- Job: carries a roll of labels in front of an upright plate and turns with it.
- Datum: the plate's front face; forward is positive.
- It runs in two bushes of 16 mm bore. The front one's flange ends at +3 mm, the rear one's at −35 mm.
- A brake drum, 14 mm wide, sits behind the rear flange, held by a set screw at its middle. Brake torque 1.5 N·m.
- A hub and two spools slide on from the front and are locked by set screws anywhere from +11 to +125 mm, to suit the roll's width.
- A front disc grips the bare shaft with a rubber ring, at about +165 to +170 mm for the widest roll.
- A cap with an M6 stud closes the front end, at +183 mm.
- A 16 × 1 mm circlip stops the shaft from moving rearward.
- Load: roll and hubs, 100 N at +80 mm.
- 60 a year.

A plain 16 mm bar does nearly all of this, because bushes, hubs, drum and clamp share one bore. It is 303 stainless steel, turned to 232 mm.

The highest bending stress is at the circlip's groove, 15.2 mm in diameter and just in front of the bush: 100 N × 76 mm / 345 mm³ = 22 MPa. The groove sits so that the clip runs 0.1 mm off the flange.

Two flats, 1.5 mm deep, are milled on the same side in one clamping. The long one, 114 mm, lets the hub and spools be locked at any place that a roll's width asks for, without set screws scarring the round surface and jamming them. It ends 58 mm from the front, so the rubber ring grips a full circle with the widest roll. The short one, 10 mm, is for the brake drum. The front end is tapped M6, 18 mm deep, for the cap.

The model, in CadQuery:

```python
"""Unwind shaft. Its front end lies on z = 0 and z runs rearward; the plate's front face is at z = 183.

The places that it is worked out from (HEAD_Y, UNWIND_END and so on) also count rearward, with that face at 80.
"""

import cadquery as cq

PITCH = {3: 0.5, 4: 0.7, 5: 0.8, 6: 1, 8: 1.25, 10: 1.5, 16: 2, 24: 1.5}
PLAY = 0.1
AXLE_TAP = {6: 18, 8: 22}
FLAT_X, FLAT_L = {8: 3.5, 12: 5, 16: 6.5}, 10  # flats under set screws: from the axis, by the shaft's size; least length
FLANGE = 3
HEAD_Y = 80
HEAD_T = 12
HEAD_BACK = HEAD_Y + HEAD_T
DISC_Y = 69
HUB_SEAT = 14
SPOOL_L = 20
SPOOL_YS = (25, -25)
UNWIND_END = -103
HOUSING_L = 20
SHAFT_Y = HEAD_BACK + HOUSING_L + FLANGE + PLAY


def tap(body, face, size, depth):
    """Blind threads, drilled three pitches deeper."""
    return (
        body.faces(face)
        .workplane(origin=(0, 0, 0))
        .cboreHole(size - PITCH[size], size, depth, depth + 3 * PITCH[size])
    )


def flat_at(z):
    return z - FLAT_L / 2, z + FLAT_L / 2


def mill_flats(body, d, spans):
    """Flats on the +x side of a shaft, each from one z to another."""
    for low, high in spans:
        body = body.cut(
            cq.Workplane("XY", origin=(FLAT_X[d], 0, low)).box(d, d, high - low, centered=(False, True, False))
        )
    return body


REEL_Y = HEAD_Y - FLANGE - PLAY
UNWIND_FLATS = [(SPOOL_YS[1] - SPOOL_L - UNWIND_END, DISC_Y - UNWIND_END), flat_at(SHAFT_Y + HUB_SEAT / 2 - UNWIND_END)]  # for hub and spools; for the drum
CLIP_T, GROOVE_D, GROOVE_W = 1, 15.2, 1.1  # circlip DIN 471, 16 x 1
GROOVE_Z = REEL_Y - (CLIP_T + GROOVE_W) / 2 - UNWIND_END

shaft = (
    cq.Workplane("XY")
    .circle(16 / 2)
    .extrude(SHAFT_Y + 14 - UNWIND_END)
    .edges("%CIRCLE")
    .chamfer(0.5)
)
groove = (
    cq.Workplane("XY", origin=(0, 0, GROOVE_Z))
    .circle(16)
    .circle(GROOVE_D / 2)
    .extrude(GROOVE_W)
)
shaft = shaft.cut(groove)
shaft = mill_flats(shaft, 16, UNWIND_FLATS)
shaft = tap(shaft, "<Z", 6, AXLE_TAP[6])

result = shaft
```
